Four linear servos stand side by side in a robot hand's palm. Design the one piece that keeps their noses from leaving their channels toward the front.

Take the middle of the row as x = 0 and the faces of two M2 inserts, at x = ±17.8 mm, as depth zero. Each nose is 8.4 mm wide. The inner pair is centred at x = ±9.0, its faces 0.2 mm behind zero and turned 2.2 degrees; the outer pair at ±26.9, its faces 2.0 mm in front of zero and turned 6.5 degrees, each face coming further forward toward its side of the palm. Foam behind each nose presses it forward lightly.

A stalled servo pushes its nose forward with about 22 N. The palm's front shell leaves 2.4 mm in front of zero near the middle and 3.8 mm at the outer noses, screw heads included. Dry, indoors, 100 a year.

There is only 2.4 mm of depth for strap and screw head together, so the strap has to be thin and still stiff. I mill it from 6061-T6 as a bent strip 1.4 mm thick and 6 mm high. Its plan is cut in one outline, so every bend comes out true without forming.

The back follows the noses, with a flat at each insert. The ends stop at x = ±27.4, about the middle of the outer noses; that is enough to hold them.

The worst section is at the screw, where a 2.4 mm hole leaves 3.6 mm of height. An outer nose pushes 9.1 mm beyond it: 22 x 9.1 = 200 N mm, which over 3.6 x 1.4²/6 = 1.18 mm³ is 170 MPa. The alloy yields at about 275. A low M2 head adds 0.6 mm, so the stack is 2.0 mm.

The model, in CadQuery:

```python
"""Servo clamp. The inserts' faces lie at y = -12.3, the palm's front is toward -y, and z starts at the strap's lower edge."""

import cadquery as cq

NOSE_LOW = 4.4
FINGERS = {"index": (-30, -1.5, 110, -2.5, 6.5), "middle": (-10, 1, 116.5, -0.8, 2.2),
           "ring": (10, 1, 115, 0.8, -2.2), "little": (30, -1.5, 112, 2.5, -6.5)}  # knuckle x, y, z, fan, arch
ROD_Y = -8.7
CLAMP_HIGH = 6
CLAMP_T = 1.4
CLAMP_X = 17.8
CLAMP_Y = -12.3


def nose(finger, x):
    """The (x, y) of a point on a finger's nose."""
    kx, ky, kz, fan, arch = FINGERS[finger]
    knuckle = (cq.Location((kx, ky, kz))
               * cq.Location((0, 0, 0), (0, 0, 1), arch)
               * cq.Location((0, 0, 0), (0, 1, 0), fan))
    return (knuckle * cq.Location((x, ROD_Y - NOSE_LOW, -38))).toTuple()[0][:2]


def clamp_plan():
    """The clamp's back follows the four noses, with a flat for a screw between each pair."""
    back = [nose("ring", -4.2), nose("ring", 4.2), (CLAMP_X - 3, CLAMP_Y), (CLAMP_X + 3.8, CLAMP_Y),
            nose("little", -3.9), nose("little", 0.5)]
    front = [(x + dx, y - CLAMP_T) for (x, y), dx in zip(back, (0, 0, 0, -0.6, -0.6, 0))]
    half = back + front[::-1]
    return half + [(-x, y) for x, y in half[::-1]]


clamp = cq.Workplane("XY").polyline(clamp_plan()).close().extrude(CLAMP_HIGH)

# the bends between the screw flats and the outer noses are rounded
clamp = clamp.edges("|Z").filter(lambda e: CLAMP_X + 2 < abs(e.Center().x) < CLAMP_X + 7).fillet(1.6)

screws = (
    cq.Workplane("XZ", origin=(0, 0, CLAMP_HIGH / 2))
    .pushPoints([(-CLAMP_X, 0), (CLAMP_X, 0)])
    .circle(1.2)
    .extrude(20)
)

result = clamp.cut(screws)
```
